This rod carries two wheels and a gear under a toy car. One wheel is driven; the other must run free, so that the car can circle. Positions are along the rod from the car's middle, plus toward the gear.

- Bearing tube: bore 2.6 mm, from -18.3 to +12.8. The rod enters it from the gear's side.
- Gear: bore 2.5, from 13.5 to 19.0, fast on the rod, 5.2 mN m at stall. It comes on from the minus end.
- Driven wheel's hub: bore 2.2, from 38.25 to 45.05, fast.
- Free wheel's hub: bore 2.2, from -38.25 to -45.05, with 0.2 mm of end play, removable.
- Two loose sleeves: bore 2.6, from 19.0 to 38.25 and from -19.0 to -38.25. Two loose washers: bore 2.7, from 13.0 to 13.5 and from -18.5 to -19.0. Through these the gear and the free hub keep the rod in its tube, with 0.2 mm of play at each end of the tube.
- Load: 18.5 N upward at each wheel, at +42 and -42.
- A fall may bend the rod but must not snap it.
- Make 2,000 a year, lead-free and rustproof.

The weakest place is the end of the tube on the gear's side, where a wheel bends the rod with 18.5 x 29.2 = 540 N mm. At 2.5 mm diameter that gives 352 MPa; 2 mm would give nearly 690. Cold-drawn 303 with a yield of at least 400 MPa holds, and unhardened it bends in a fall.

The rod stays at stock diameter between shoulders at ±38.05, and only the ends are turned down. Straight knurls raise both press seats 0.1 mm over their bores: to 2.6 mm for the gear, from 13.8 to 18.7, and to 2.3 mm for the driven hub. The gear can therefore slide along the plain rod and bite only at its seat.

The free end is a 2.0 mm journal, with 0.2 mm of play in the hub. A groove of 1.5 mm diameter, starting 0.2 mm outside the hub, takes an E-clip, with 1.1 mm of rod beyond it. The rod is 91.85 mm long.

CAD program (build123d, mm):

```python
"""Rear axle."""

from build123d import *

LOW = (Align.CENTER, Align.CENTER, Align.MIN)
HIGH = (Align.CENTER, Align.CENTER, Align.MAX)
LEAD_IN = 0.3  # on bores and on the ends of what is pressed in
REAR_TRACK = 84
DISC_T = 4.5  # stock cast sheet
HUB_L = 6
HUB_FLANGE_T = 0.8
HUB_BORE = 2.2
HUB_IN, HUB_OUT = HUB_L - DISC_T / 2, DISC_T / 2 + HUB_FLANGE_T  # from the wheel's middle to the hub's two ends
AXLE_D = 2.5  # cold-drawn rod, left unhardened, so that a fall bends it and doesn't snap it
KNURL_RISE = 0.1  # a straight knurl raises the seats of near hub and gear by this much over their bores
IDLE_D = HUB_BORE - 0.2  # the journal that the far hub runs on
CLIP_BORE = 1.5
CLIP_D = 4
CLIP_T = 0.4
CLIP_PLAY, CLIP_LAND = 0.05, 1.1  # in an E-clip's groove, and the shaft beyond it
CLIP_GROOVE_W = CLIP_T + CLIP_PLAY
PLAY = 0.2  # at each end of a tube and at the clip, 0.6 along an axle
CLIP_OUT = HUB_OUT + PLAY  # from the far wheel's middle to its clip
GEAR_L = 5.5  # over its hub
GEAR_Y = 13.5  # from the car's middle to the gear's inner face


def ring(bore, outside, length):
    with BuildPart() as piece:
        Cylinder(outside / 2, length, align=LOW)
        Hole(bore / 2)
    return piece.part


def axle_end(track):
    """From the car's middle to the shoulders, from which both ends of an axle are turned down."""
    return track / 2 - HUB_IN - PLAY


def axle(track):
    """Along z from the car's middle: the near end is knurled for its hub, and the far end is a journal with a groove for the clip."""
    shoulder, clip = axle_end(track), -track / 2 - CLIP_OUT
    far, near = clip - CLIP_GROOVE_W - CLIP_LAND, track / 2 + HUB_OUT
    with BuildPart() as rod:
        Cylinder(AXLE_D / 2, 2 * shoulder)
        Cylinder((HUB_BORE + KNURL_RISE) / 2, near, align=LOW)
        Cylinder(IDLE_D / 2, -far, align=HIGH)
        ends = rod.faces().filter_by(Axis.Z).sort_by(Axis.Z)
        chamfer(ends[0].edges() + ends[-1].edges(), LEAD_IN)
        with Locations((0, 0, clip - CLIP_GROOVE_W)):
            add(ring(CLIP_BORE, CLIP_D, CLIP_GROOVE_W), mode=Mode.SUBTRACT)
    return rod.part


with BuildPart() as rod:
    add(axle(REAR_TRACK))
    with Locations((0, 0, GEAR_Y + LEAD_IN)):  # the gear's knurl
        Cylinder((AXLE_D + KNURL_RISE) / 2, GEAR_L - 2 * LEAD_IN, align=LOW)

result = rod.part
```
